Your part is the frame of a small vertical hand slide that sets a welding torch's height. Datum: the middle of its back at the lower end; x forward, y sideways, z up.

Two end caps, 25 × 52 mm, close it at z 0 and 105. They carry the guide rods and the feed screw. Their M3 screws are at x 3.7, y ±12 and x 21.3, y ±22.3. Between them runs a saddle, 37 mm wide, from x 7.5 to x 25.5; the rods guide it, so it must touch nothing else.

The back bolts to a block on the support arm, with M4 threads at y ±11.5, z 47 and 81, and an M6 thread in the arm's end at y 0, z 74.5.

A knock on the torch loads that joint with 26 N m about y and 10 N m about z. Spatter flies. 300 a year.

The saddle fills nearly the whole section, so what remains is a channel, open in front and at both ends: 25 × 52 × 105 mm with a 7 mm back and 7 mm sides. It clears the saddle by 0.5 mm at the back and each side. I mill it from 6061 bar; a straight slot with open ends is quick to cut.

The back can't have screw heads standing out, as the saddle passes over them. The four M4 screws and the M6 screw are therefore countersunk from inside. The M6 head sets the wall: its cone goes in 3.4 mm and leaves 3.6 mm under it.

With the M4 pairs 34 mm apart, 26 N m pulls with 765 N on one pair, about 380 N a screw. The same knock's 10 N m about z, over the 23 mm between left and right, adds 435 N on the two screws at one side, about 220 N each. The worst screw so bears about 600 N. A stainless M4 of class 70 takes some 3 kN, even with a fifth taken off for its countersunk head, so the joint holds without counting on the M6.

The caps' M3 threads go 8.5 mm into the ends of the walls. In the sides they leave at least 1.8 mm of metal.

CAD program (CadQuery, mm):

```python
"""Slide housing."""

import math
import cadquery as cq

BOTH = (-1, 1)
PITCH = {2: 0.4, 3: 0.5, 4: 0.7, 5: 0.8, 6: 1, 8: 1.25}
CLEARANCE = {2: 2.4, 3: 3.4, 4: 4.5, 5: 5.5, 6: 6.6, 8: 9}
SUNK_HEAD = 2.24
ARM_Z = 269.5
END_BLOCK_SCREWS = [(y, z) for y in (-11.5, 11.5) for z in (-27.5, 6.5)]  # from the arm's axis
SLIDE_Z = 195
SLIDE_T = 25
SLIDE_W = 52
SLIDE_L = 105
SLIDE_WALL = 7
CAP_SCREWS = [(x, s * y) for x, y in ((3.7, 12), (21.3, 22.3)) for s in BOTH]


def tapped(m, depth):
    """Blind threads, drilled three pitches deeper."""
    drill = round(m - PITCH[m], 2)
    bottom = depth + 3 * PITCH[m]
    tip = drill / 2 / math.tan(math.radians(59))
    return (
        cq.Workplane("XZ")
        .polyline([
            (0, 0),
            (m / 2, 0),
            (m / 2, depth),
            (drill / 2, depth),
            (drill / 2, bottom),
            (0, bottom + tip),
        ])
        .close()
        .revolve(360, (0, 0), (0, 1))
    )


housing = (
    cq.Workplane("XY")
    .box(SLIDE_T, SLIDE_W, SLIDE_L, centered=(False, True, False))
    .cut(
        cq.Workplane("XY", origin=(SLIDE_WALL, 0, 0))
        .box(SLIDE_T - SLIDE_WALL, SLIDE_W - 2 * SLIDE_WALL, SLIDE_L, centered=(False, True, False))
    )
)

cap_hole = tapped(3, 8.5)
for hole in (cap_hole, cap_hole.mirror("XY", (0, 0, SLIDE_L / 2))):
    housing = housing.cut(
        cq.Workplane("XY").pushPoints(CAP_SCREWS).eachpoint(lambda loc: hole.val().moved(loc))
    )

result = (
    housing
    .copyWorkplane(cq.Workplane("YZ", origin=(SLIDE_WALL, 0, ARM_Z - SLIDE_Z)))
    .pushPoints(END_BLOCK_SCREWS)
    .cskHole(CLEARANCE[4], SUNK_HEAD * 4, 90)
    .copyWorkplane(cq.Workplane("YZ", origin=(SLIDE_WALL, 0, ARM_Z - SLIDE_Z)))
    .pushPoints([(0, 0)])
    .cskHole(CLEARANCE[6], SUNK_HEAD * 6, 90)
)
```
